Design the removable cover of a control box that is built round a column. Datum: x from the middle, y rearward from the box's front, z up from its base.

- Contents reach z 203. The tray inside is 483 mm wide; its rear wall's outer face is at y 134, with M4 threads at x ±234, z 40 and 180.
- Two front panels close x 91 to 241 on each side, up to z 206.5, faces at y 1.2. Cover their outer and top edges.
- The column fills x ±90, back to y 67. On its rear face a cable duct, centred on x −15, has a flange 60 wide and 1 thick, and a body 36 wide and 11 deep. Screw heads stand 1.7 off the flange, above the cover.
- The cover lifts straight up with duct and column in place. Behind the column a loop of cable chain hangs over it, down to z 360 with the mast at its lowest; the loop rises half as far as the mast.
- It carries an 80 mm fan on its left end (+x): centre y 76, z 116, screws 71.5 mm square, opening 76 mm. Fingers must stay out.
- Outside at most 500 × 140 × 215 mm.
- 60 a year.

The cover is a top with two ends, folded from one laser-cut blank of 1 mm DC01 steel, 490 × 135 × 210 mm outside. Lips stiffen the upright edges of the ends and the front and rear edges of the top, and do the joining. Those at the front, 12 mm wide, overlap the panels by about 8 mm. The 20 mm rear lips lie on the tray's wall and take the four M4 screws.

The lip on the top's rear edge is 12 mm wide and 449 mm long, folded down behind the tray's wall between the two rear lips. Without it, only a flat strip 54 mm wide is left behind the duct, 6 mm above the contents, and a leaning hand can press it down onto them. The lip makes the strip about a hundred times as stiff.

A notch in the top, 182 mm wide and 68 mm deep, clears the column. Two steps behind it follow the duct's flange and body with 1 mm at the sides, so the hood slides up along the duct. The first step is 3 mm deep, to pass the screw heads. The hood must rise 208 mm to clear the tray, which brings its top to z 418, so the mast is first raised at least 120 mm from its lowest.

The fan hangs on four studs in the left end. Its vent is cut directly into the sheet as four rings of arc slots, 78 mm across. The slots are 4 mm wide, which keeps fingers out without a separate grille.

A finger reaches the lips' short ends at the four top corners, so they are brushed by 0.2 mm like the other cut edges, while the blank is still flat.

CAD program (build123d, mm):

```python
"""Box hood."""

import math
from build123d import *

CLEAR = {3: 3.4, 4: 4.5, 5: 5.5, 6: 6.6, 8: 9, 10: 11}
EDGE_BREAK = 0.2  # brushed onto the cut edges
DUCT_X = -15
DUCT_W = 34
DUCT_D = 10
DUCT_FLANGE = 13
BOX_W = 490
BOX_D = 135
BOX_H = 210
SHEET = 1
BOX_LIP, BOX_REAR_LIP, NOTCH_W, NOTCH_D = 12, 20, 182, 68
VENT_Y, VENT_Z, FAN_PITCH = 76, 116, 71.5
HOOD_SCREWS = [(x, z) for x in (-234, 234) for z in (40, 180)]
FAN_BOLTS = [(a * FAN_PITCH / 2, b * FAN_PITCH / 2) for a in (-1, 1) for b in (-1, 1)]
UP, DOWN, LEFT, RIGHT, REAR, FRONT = (0, 0, 1), (0, 0, -1), (1, 0, 0), (-1, 0, 0), (0, 1, 0), (0, -1, 0)


def outline(corners, plane=Plane.XY):
    """A sketch through corners (x, y), or (x, y, radius) where the corner is rounded."""
    points, runs = [Vector(c[:2]) for c in corners], []
    for k, (p, corner) in enumerate(zip(points, corners)):
        radius = corner[2] if len(corner) > 2 else 0
        a, b = (points[k - 1] - p).normalized(), (points[(k + 1) % len(points)] - p).normalized()
        half = math.radians(a.get_angle(b)) / 2
        cut = radius / math.tan(half)
        runs.append((p + a * cut, p + (a + b).normalized() * (radius / math.sin(half) - radius), p + b * cut) if radius else (p,))
    with BuildSketch(plane) as sketch:
        with BuildLine():
            for run, following in zip(runs, runs[1:] + runs[:1]):
                if len(run) == 3:
                    ThreePointArc(*run)
                if (following[0] - run[-1]).length > 1e-6:
                    Line(run[-1], following[0])
        make_face()
    return sketch.sketch


def beside(path, gap):
    """The path (x, y, bend radius) that runs a gap to the left of the given one."""
    points, corners = [Vector(c[:2]) for c in path], []
    ways = [(b - a).normalized() for a, b in zip(points, points[1:])]
    for p, corner, a, b in zip(points, path, ways[:1] + ways, ways + ways[-1:]):
        q = p + Vector(-(a + b).Y, (a + b).X) * (gap / (1 + a.dot(b)))
        corners.append((q.X, q.Y, *[radius - gap * math.copysign(1, a.cross(b).Z) for radius in corner[2:]]))
    return corners


def ribbon(path, thickness, plane=Plane.XY):
    """The section of a strap or bent sheet along its middle line (x, y, bend radius)."""
    return outline(beside(path, thickness / 2) + beside(path, -thickness / 2)[::-1], plane)


def slab(width, depth, radius, at=(0, 0, 0), normal=UP, wall=0):
    """A rectangle with round corners; with a wall, the section of a box tube."""
    with BuildSketch(Plane(at, x_dir=REAR if normal[0] else LEFT, z_dir=normal)) as sketch:
        RectangleRounded(width, depth, radius)
        if wall:
            RectangleRounded(width - 2 * wall, depth - 2 * wall, radius - wall, mode=Mode.SUBTRACT)
    return sketch.sketch


def peg(d, spots, way, length, mode=Mode.ADD):
    with Locations(*[Location(Plane(spot, z_dir=way)) for spot in spots]):
        Cylinder(d / 2, length, align=(Align.CENTER, Align.CENTER, Align.MIN), mode=mode)


def drill(d, spots, way, depth):
    peg(d, spots, way, depth, Mode.SUBTRACT)


def cut_edges(part, thickness=SHEET):
    """The edges round both faces of a folded sheet, without those of its round holes."""
    skins = [face for face in part.faces() if 2 * face.area > thickness * sum(edge.length for edge in face.edges())]
    edges = [edge for face in skins for wire in face.wires() if len(wire.edges()) > 1 for edge in wire.edges()]
    return [edge for edge in edges if edges.count(edge) == 1]


brushed = True

mid, bend = SHEET / 2, 1.5 * SHEET
x, top, zone = BOX_W / 2 - mid, BOX_H - mid, 2.5 * SHEET  # the corner reliefs reach half a sheet past the bends
with BuildPart() as part:
    extrude(ribbon([(-x, 0.5), (-x, top, bend), (x, top, bend), (x, 0.5)], SHEET, Plane.XZ.offset(-zone)), BOX_D - 2 * zone, dir=REAR)
    for s in (1, -1):
        ends = [(s * (BOX_W / 2 - BOX_LIP), mid), (s * x, mid, bend), (s * x, BOX_D - mid, bend), (s * (BOX_W / 2 - BOX_REAR_LIP), BOX_D - mid)]
        extrude(ribbon(ends, SHEET, Plane.XY.offset(0.5)), BOX_H - zone - 2.5, dir=UP)
    extrude(ribbon([(mid, BOX_H - BOX_LIP), (mid, top, bend), (20, top)], SHEET, Plane.YZ), BOX_W / 2 - BOX_LIP - 0.5, dir=LEFT, both=True)
    # the top's rear lip keeps a leaning hand from pressing the strip behind the duct onto the contents
    extrude(ribbon([(BOX_D - mid, BOX_H - BOX_LIP), (BOX_D - mid, top, bend), (BOX_D - 20, top)], SHEET, Plane.YZ), BOX_W / 2 - BOX_REAR_LIP - 0.5, dir=LEFT, both=True)
    extrude(slab(NOTCH_W, 2 * NOTCH_D, 3, (0, 0, BOX_H)), 20, dir=DOWN, mode=Mode.SUBTRACT)
    for width, depth in ((DUCT_W + 2 * DUCT_FLANGE + 2, 3), (DUCT_W + 4, DUCT_D + 1)):  # the hood lifts off along the cable duct
        extrude(slab(width, 2 * depth, 1, (DUCT_X, NOTCH_D, BOX_H)), SHEET, dir=DOWN, mode=Mode.SUBTRACT)
    with BuildSketch(Plane((BOX_W / 2, VENT_Y, VENT_Z), x_dir=REAR, z_dir=LEFT)):
        for radius, count in ((10, 3), (19, 6), (28, 8), (37, 10)):
            span = 360 / count - math.degrees(8 / radius)
            for k in range(count):
                SlotArc(Edge.make_circle(radius, start_angle=360 * k / count, end_angle=360 * k / count + span), 4)
    extrude(amount=-SHEET, mode=Mode.SUBTRACT)
    drill(4, [(BOX_W / 2, VENT_Y + y, VENT_Z + z) for y, z in FAN_BOLTS], RIGHT, SHEET)
    drill(CLEAR[4], [(x, BOX_D, z) for x, z in HOOD_SCREWS], FRONT, SHEET)
    if brushed:
        chamfer(cut_edges(part), EDGE_BREAK)

result = part.part
```
